- Carries the magnet ring of an outer-rotor motor and drives a sun gear with 37 N m at peak, 1,140 rpm.
- Datum: rear face of its bearing, z = 0, forward positive. Bearing 6804: bore 20 mm, 7 mm wide.
- Sun: 15 teeth, module 1, 20°, shift +0.3, teeth thinned by 0.03 mm, tips 15.98 mm, z = -1.1 to 9.4.
- Steel yoke: bore 144 mm, outside 149 mm, rear end at z = 3.4. In it, 42 magnets, 9.2 × 3 × 20 mm, rear ends at z = 6.4, evenly spaced.
- Air gap 0.5 mm; the magnets pull about 950 N for each mm off centre.
- Ahead: a fixed cover at z = 1.4 out to 109 mm, its 36.5 mm hub reaching back to z = -1. Its six screws, on 102 mm, are driven from behind this part.
- Behind: a wall at z = -3.6, at z = -5 inside 84 mm, open inside 36 mm. An encoder ring, 26 × 34 × 2.5 mm, goes there.
- 600 a year.

The magnets' pull grows with every bit of tilt, so the disc must be stiff in a gap of 5 to 6 mm. I turn it from 7075 bar and taper it, from 4.3 mm thick near the hub to 2 mm toward the rim. It keeps about 1.1 mm from the wall behind.

Six windows, from 36 to 62 mm off the axis, let a driver reach the cover's screws. The spokes between them stay 20 mm wide for stiffness. A moat round the hub clears the cover's lip.

The rim's seat, 143.98 mm, centres the yoke, which is bonded on. At its front, 42 slots of 9.3 mm leave fingers 3 mm high that space the magnets.

The hub is a journal for the bearing with a snap-ring groove ahead of it. The sun's teeth go into a broached hole: 37 N m over 15 teeth gives about 37 MPa, which aluminium bears. A short spigot behind centres the encoder ring.

CAD program (build123d, mm):

```python
"""Rotor disc. Forward is +z, as in the brief, but the rear face of the bearing is at z = -37.4 here, not at 0."""

import math
from build123d import *

EDGE = 0.3  # broken edge
LEAD = 0.5  # lead-in
JOURNAL = 0.01  # the bearing's journal is this much over size, at k5
FINE_BOND, BOND, WIDE_BOND = 0.02, 0.04, 0.1  # room for glue; the fine one is for seats that centre, the wide one for the encoder's ring
POST_Z = -28
MODULE, PRESSURE_ANGLE, SHIFT = 1, 20, 0.3
SUN_BACKLASH = 0.03
SUN_TEETH = 15
SUN_SPLINE_D, SUN_SPLINE_BORE = 16, 14.3
HUB_BEARING = (20, 32, 7)
HUB_Z = -37.4
HUB_SNAP = (19.3, 22.6, 0.55)
SNAP_PLAY = 0.1
SNAP_Z = HUB_Z + HUB_BEARING[2]
POLES = 42
STATOR_D = 137
STACK_Z = -11
AIR_GAP, MAGNET_T, MAGNET_W, MAGNET_L = 0.5, 3, 9.2, 20
YOKE_BORE, YOKE_D, YOKE_Z = STATOR_D + 2 * (AIR_GAP + MAGNET_T), 149, -34
YOKE_SEAT_D = YOKE_BORE - FINE_BOND
FINGER_BORE, FINGER_Z = 140, -28
DISC_FRONT_Z, DISC_BACK_Z, DISC_THIN_Z, DISC_HUB_D, DISC_THIN_D, DISC_BEVEL = -37, -41.3, -39, 44, 108, 1.5
HUB_SHOULDER_D, HUB_MOAT_D, HUB_MOAT_Z, HUB_BACK_BORE, HUB_BACK_Z = 23, 39, -39, 22, -43.3
WINDOWS, WINDOW_IN, WINDOW_OUT, WINDOW_SPOKE, WINDOW_R = 6, 36, 62, 20, 6  # the wide spokes keep the rotor square against the magnets' pull
ROTOR_MAGNET = (26, 34, 2.5)
UP = (Align.CENTER, Align.CENTER, Align.MIN)


def polar(r, angle):
    return r * math.cos(math.radians(angle)), r * math.sin(math.radians(angle))


def front(z):
    return Location((0, 0, z))


def chamfered(corners):
    """The points of a half section. A corner is (diameter, z) or (diameter, z, chamfer)."""
    points = []
    for before, corner, after in zip(corners[-1:] + corners, corners, corners[1:] + corners[:1]):
        here = Vector(corner[0] / 2, corner[1])
        ways = [(Vector(c[0] / 2, c[1]) - here).normalized() * corner[2] for c in (before, after)] if len(corner) > 2 else [Vector()]
        points += [((here + way).X, (here + way).Y) for way in ways]
    return points


def half_section(corners):
    with BuildSketch(Plane.XZ) as sketch:
        with BuildLine():
            Polyline(*chamfered(corners), close=True)
        make_face()
    return sketch.sketch


def cutter(corners):
    with BuildPart() as tool:
        revolve(half_section(corners), Axis.Z)
    return tool.part


def snap_groove(ring):
    bore, outside, thick = ring
    return cutter([(bore, SNAP_Z), (outside, SNAP_Z), (outside, SNAP_Z + thick + SNAP_PLAY), (bore, SNAP_Z + thick + SNAP_PLAY)])


def flank(teeth, shift, inner_d, outer_d, thinned):
    """Radius and half angle of an involute tooth, from root to tip."""
    alpha = math.radians(PRESSURE_ANGLE)
    base = MODULE * teeth / 2 * math.cos(alpha)
    half = (math.pi / 2 + 2 * shift * math.tan(alpha) - thinned / MODULE) / teeth + math.tan(alpha) - alpha
    first, last = (math.sqrt(max((d / 2 / base) ** 2 - 1, 0)) for d in (inner_d, outer_d))
    rolls = [math.sqrt(first**2 + (last**2 - first**2) * (k / 4) ** 1.5) for k in range(5)]
    return [(base * math.hypot(1, t), math.degrees(half - t + math.atan(t))) for t in rolls]


def toothed(teeth, shift, inner_d, outer_d, thinned, start=0):
    """An involute wheel with a tooth at the angle start. Not thinned but thickened, it is the hole of an inner gear."""
    side, step = flank(teeth, shift, inner_d, outer_d, thinned), 360 / teeth
    foot, tip = side[0][1], side[-1][1]
    with BuildSketch() as sketch:
        with BuildLine():
            for middle in (start + k * step for k in range(teeth)):
                for way in (-1, 1):
                    Spline(*[polar(r, middle + way * a) for r, a in side])
                    if side[0][0] > inner_d / 2 + 0.01:
                        Line(polar(inner_d / 2, middle + way * foot), polar(side[0][0], middle + way * foot))
                ThreePointArc(*[polar(outer_d / 2, middle + a) for a in (-tip, 0, tip)])
                ThreePointArc(*[polar(inner_d / 2, middle + a) for a in (foot, step / 2, step - foot)])
        make_face()
    return sketch.sketch


def sector(inner, outer, count, rib, corner):
    """One of count openings between parallel ribs, about +x."""
    with BuildSketch() as sketch:
        apex = rib / 2 / math.sin(math.pi / count)
        x, y = polar(2 * outer, 180 / count)
        Polygon((apex, 0), (apex + x, -y), (apex + x, y), align=None)
        Circle(outer, mode=Mode.INTERSECT)
        Circle(inner, mode=Mode.SUBTRACT)
        fillet(sketch.vertices(), corner)
    return sketch.sketch


def sun_spline():
    """The hole for the sun's shortened teeth, with room for glue on their flanks."""
    return toothed(SUN_TEETH, SHIFT, SUN_SPLINE_BORE - 0.2, SUN_SPLINE_D, SUN_BACKLASH - BOND)


MAGNET_BACK_Z = STACK_Z - MAGNET_L
HUB_D, RING_SPIGOT_D = HUB_BEARING[0] + JOURNAL, ROTOR_MAGNET[0] - WIDE_BOND
ROTOR_DISC = [
    (SUN_SPLINE_BORE, POST_Z, EDGE), (HUB_D, POST_Z, LEAD), (HUB_D, HUB_Z), (HUB_SHOULDER_D, HUB_Z), (HUB_SHOULDER_D, HUB_MOAT_Z), (HUB_MOAT_D, HUB_MOAT_Z), (HUB_MOAT_D, DISC_FRONT_Z),
    (FINGER_BORE, DISC_FRONT_Z), (FINGER_BORE, FINGER_Z), (YOKE_SEAT_D, FINGER_Z, EDGE), (YOKE_SEAT_D, YOKE_Z), (YOKE_D, YOKE_Z), (YOKE_D, DISC_THIN_Z, DISC_BEVEL),
    (DISC_THIN_D, DISC_THIN_Z), (DISC_HUB_D, DISC_BACK_Z), (RING_SPIGOT_D, DISC_BACK_Z), (RING_SPIGOT_D, HUB_BACK_Z, EDGE), (HUB_BACK_BORE, HUB_BACK_Z, EDGE),
    (HUB_BACK_BORE, DISC_BACK_Z), (SUN_SPLINE_BORE, DISC_BACK_Z)]
MAGNET_SEAT_W = MAGNET_W + 0.1


def disc_window():
    return sector(WINDOW_IN, WINDOW_OUT, WINDOWS, WINDOW_SPOKE, WINDOW_R)


with BuildPart() as part:
    revolve(half_section(ROTOR_DISC), Axis.Z)
    add(snap_groove(HUB_SNAP), mode=Mode.SUBTRACT)
    with BuildSketch(Plane.XY.offset(HUB_BACK_Z)), PolarLocations(0, WINDOWS):
        add(disc_window())
    extrude(amount=DISC_FRONT_Z - HUB_BACK_Z, mode=Mode.SUBTRACT)
    with Locations(front(MAGNET_BACK_Z)), PolarLocations(YOKE_BORE / 2, POLES):  # fingers space and drive the magnets
        Box(3 * MAGNET_T, MAGNET_SEAT_W, FINGER_Z - MAGNET_BACK_Z, align=UP, mode=Mode.SUBTRACT)
    extrude(front(HUB_BACK_Z) * sun_spline(), POST_Z - HUB_BACK_Z, dir=(0, 0, 1), mode=Mode.SUBTRACT)

result = part.part
```
